- Hand-turned at up to 2 N m, it clamps a centrifuge rotor's lid and lifts it again when undone. A locking stem passes through it.
- Datum: its face on the upper lid washer; depths downward.
- Lid stack: 1 mm washer, 4 mm lid with a 22.225 mm bore, 1 mm washer, 1.5 mm steel washer; washer bores 22.5 mm. Circlip DIN 471, 22 x 1.2.
- Insert in the rotor, of stainless steel 316: 17 mm seal bore from 51.5 to 61 mm deep, then 5/8-18 UNF left hand from 61.5 to 72.5 mm.
- O-rings: 19.5 x 1.5 mm for the lid, 14 x 1.78 mm for the insert.
- Stem: 6.35 mm, with a 7.8 mm retaining ring whose top is 64.5 mm deep; it must rise 15 mm and stop.
- On top: a 14 mm disc spring, 0.9 mm high when loaded, under a 12 x 1.6 mm washer.
- Thread pull 1.5 kN. Steam at 121 °C.

Everything is round about one axis, so the knob is turned from 7075-T6 bar, knurled, then drilled and reamed through from the top. It is anodised all over, the thread too, which is cut to leave room for the coat and greased in use: bare 7075 would corrode in steam and gall against the stainless insert.

The 51 mm rim turns 2 N m into 78 N at the fingers. The thread is only 10 mm long, but 1.5 kN over the 200 mm² or so left behind its chamfer is 7.5 MPa in shear.

The 22 mm journal takes the lid stack and leaves 0.4 mm of end play, so the knob turns freely while the lid stands still. Its O-ring groove is 19.8 mm across, for 19% squeeze. The shank is 16.9 mm with a 14 mm groove, for 16%.

A 6.5 mm bore guides the stem. From below, an 8.5 mm pocket 22 mm deep houses the retaining ring, and its end stops the stem after 15 mm. On top, a 14.2 mm seat, 2 mm deep, centres the disc spring and leaves its washer 0.5 mm proud.

The model, in CadQuery:

```python
"""Lid knob."""

from math import pi
import cadquery as cq

EDGE = 0.5  # broken edges
KNURL_PITCH, KNURL_DEPTH = 1.2, 0.2  # on the rim
JOURNAL_RING = (19.8, 1.5, 2, 19.5)
SHANK_RING = (14, 1.78, 2.4, 14)


def groove(r, z, ring):
    """The four corners of a ring's groove at height z in a round face of radius r, upward."""
    bore, _, width = ring[:3]
    return [(r, z - width / 2), (bore / 2, z - width / 2), (bore / 2, z + width / 2), (r, z + width / 2)]


LID_WALL = 4
THRUST_T = 1
RETAINER_T = 1.5
KNOB_R, KNOB_BASE_R, KNOB_TOP_R, KNOB_RIM, KNOB_TOP = 25.5, 18.5, 21.5, (8.3, 12.5), 14
JOURNAL_R, JOURNAL_END = 11, -11.5
CLIP_GROOVE_D, CLIP_SLOT, CLIP_T = 21, 1.3, 1.2  # circlip DIN 471, 22 x 1.2
END_PLAY = 0.3  # lets the knob turn in the lid
CLIP_Z = -(2 * THRUST_T + LID_WALL + END_PLAY + RETAINER_T + CLIP_SLOT)
JOURNAL_RING_Z = -THRUST_T - LID_WALL / 2 - 0.2
SEAL_BORE, SHANK_END, SHANK_RING_Z = 17, -58.5, -56
SHANK_R = SEAL_BORE / 2 - 0.05
LID_THREAD_D = 15.875
LID_THREAD_LENGTH = 10
RELIEF = 3
RELIEF_R = LID_THREAD_D / 2 - 1.1
KNOB_END = SHANK_END - RELIEF - LID_THREAD_LENGTH
KNOB_BORE, POCKET_D, POCKET_DEPTH = 6.5, 8.5, 22  # bore and depth
WASHER_SUNK = 1.1
SPRING_D = 14
SPRING_FITTED = 0.9
SPRING_SEAT_D, SPRING_SEAT_DEPTH = SPRING_D + 0.2, WASHER_SUNK + SPRING_FITTED
KNOB_SHANK = [(RELIEF_R, KNOB_END), (LID_THREAD_D / 2, KNOB_END + 1.1), (LID_THREAD_D / 2, SHANK_END - RELIEF),
              (RELIEF_R, SHANK_END - RELIEF), (RELIEF_R, SHANK_END), (SHANK_R, SHANK_END), *groove(SHANK_R, SHANK_RING_Z, SHANK_RING),
              (SHANK_R, JOURNAL_END, 0.8), (JOURNAL_R - 0.3, JOURNAL_END), (JOURNAL_R, JOURNAL_END + 0.3),
              *groove(JOURNAL_R, CLIP_Z + CLIP_SLOT / 2, (CLIP_GROOVE_D, CLIP_T, CLIP_SLOT)),
              *groove(JOURNAL_R, JOURNAL_RING_Z, JOURNAL_RING), (JOURNAL_R, 0)]
KNOB_HEAD = [(KNOB_BASE_R, 0, EDGE), (KNOB_BASE_R + 2, KNOB_RIM[0], 3), (KNOB_R, KNOB_RIM[0], EDGE), (KNOB_R, KNOB_RIM[1]), (KNOB_TOP_R, KNOB_TOP)]


def section(points):
    sketch = cq.Sketch().polygon([p[:2] for p in [*points, points[0]]])
    for r, z, *radius in points:
        if radius:
            sketch = sketch.reset().vertices(cq.selectors.NearestToPointSelector((r, z, 0))).fillet(radius[0])
    return sketch.reset()


def turned(points):
    return cq.Workplane("XZ").placeSketch(section(points)).revolve(360, (0, 0, 0), (0, 1, 0))


def knurl(r, rim):
    """The grooves of a straight knurl on a rim of radius r, between two heights."""
    return (
        cq.Workplane("XY", origin=(0, 0, rim[0]))
        .polarArray(r, 0, 360, round(2 * pi * r / KNURL_PITCH))
        .polygon(4, 2 * KNURL_DEPTH)
        .extrude(rim[1] - rim[0] + EDGE)
    )


blank, grooves = turned([(0, KNOB_END), *KNOB_SHANK, *KNOB_HEAD, (0, KNOB_TOP)]), knurl(KNOB_R, KNOB_RIM)
knob = (
    blank.cut(grooves)
    .faces(">Z").workplane(origin=(0, 0, KNOB_TOP))
    .cboreHole(KNOB_BORE, SPRING_SEAT_D, SPRING_SEAT_DEPTH)
    .faces("<Z").workplane(origin=(0, 0, KNOB_END))
    .hole(POCKET_D, POCKET_DEPTH)  # the stem's retaining ring runs in it
)

result = knob
```
